- Job: the frame round the rear opening of an outdoor robot's welded aluminium hull. A removable panel seals on it.
- Datum: the line where the outer faces of deck and panel would meet, and the hull's middle plane; u runs down the slope.
- Hull: walls 4.76 thick with outer faces at ±160. The deck's frame joins at u = 2.5, the tail wall's outer face at u = 141.
- Panel: 3.04 thick, from u = 1 to 144, with 5.5 holes at u = 14, 71 and 128, ±148 across, and at u = 14 and 133, ±50 across. It is undone from outside. Its M5 screws have bonded seals under their heads, which keep rain out of the threads.
- Seal: 3 mm foam, squeezed to 2.
- Behind the panel, these need free room: an antenna nut 8 across flats at (18, −122), two nuts 19 across flats at (70, ±128), and a 30 x 38 switch block at (50, 66).
- Rain to IP54.
- 40 a year.

The foam needs a flat, stiff land, and the screws need threads that can be reached from outside only. A 6.35 mm plate gives both: M5 is tapped straight through it, so no nuts are needed behind. I use 5052-H32 because it welds well to the hull. It is laser cut, chamfered on both faces, tapped, and coated after welding with the threads masked.

The opening is 280 mm wide, from u = 12 to 122. That leaves 20 mm at the sides and 22 mm at the bottom, enough for foam round each screw. Along the top, a 9.5 mm strip would not hold the two middle screws at u = 14. So over the middle 190 mm the land reaches down to u = 24. It steps back before the antenna at −122, whose nut reaches up to about u = 13.4 and so clears the edge. The lower corners have 3 mm radii.

The model, in build123d:

```python
"""Rear rim."""

import math
from build123d import *

SHEET = 3.04
THICK = 6.35
HULL_HALF = 160
DECK_SLOPE = 10
PANEL_SLOPE = 35
PANEL_L = 144
PANEL_CORNER = 3
GASKET_GAP = 2
SKIN = SHEET + GASKET_GAP + THICK  # deck, squeezed gasket and rim
KNEE = SKIN * math.tan(math.radians(PANEL_SLOPE - DECK_SLOPE) / 2)
HATCH_HALF = 140
PANEL_HATCH = (12, 122)
PANEL_LAND = (24, 190)  # the rim under the panel's top edge: how far down it reaches, its length
PANEL_SCREWS = [(u, s * 148) for u in (14, 71, 128) for s in (-1, 1)] + [(u, s * 50) for u in (14, 133) for s in (-1, 1)]
CUT = Mode.SUBTRACT


def holes(d, points):
    """Round holes in a sketch."""
    with Locations(*points):
        Circle(d / 2, mode=CUT)


def round_corners(builder, points):
    """Fillets a sketch's corners that are given as (x, y, radius)."""
    for x, y, r in points:
        if r:
            fillet(builder.vertices().sort_by_distance((x, y, 0))[0], r)


def outline(points):
    """A sketch through (x, y, corner radius)."""
    with BuildSketch(mode=Mode.PRIVATE) as shape:
        Polygon(*[p[:2] for p in points], align=None)
        round_corners(shape, points)
    return shape.sketch


t = THICK
start = KNEE
half = HULL_HALF
hole = 5
hatch = True

with BuildPart() as layer:
    with BuildSketch() as shape:
        with Locations(((start + PANEL_L) / 2, 0)):
            Rectangle(PANEL_L - start, 2 * half)
        fillet(shape.vertices().group_by(Axis.X)[-1], PANEL_CORNER)
        if hatch:
            (top, bottom), (land, length) = PANEL_HATCH, PANEL_LAND
            side = [(land, length / 2, 5), (top, length / 2 + land - top, 5), (top, HATCH_HALF, 10), (bottom, HATCH_HALF, 10)]
            add(outline([(u, -y, r) for u, y, r in side] + side[::-1]), mode=CUT)
        holes(hole, PANEL_SCREWS)
    extrude(amount=t)

result = layer.part
```
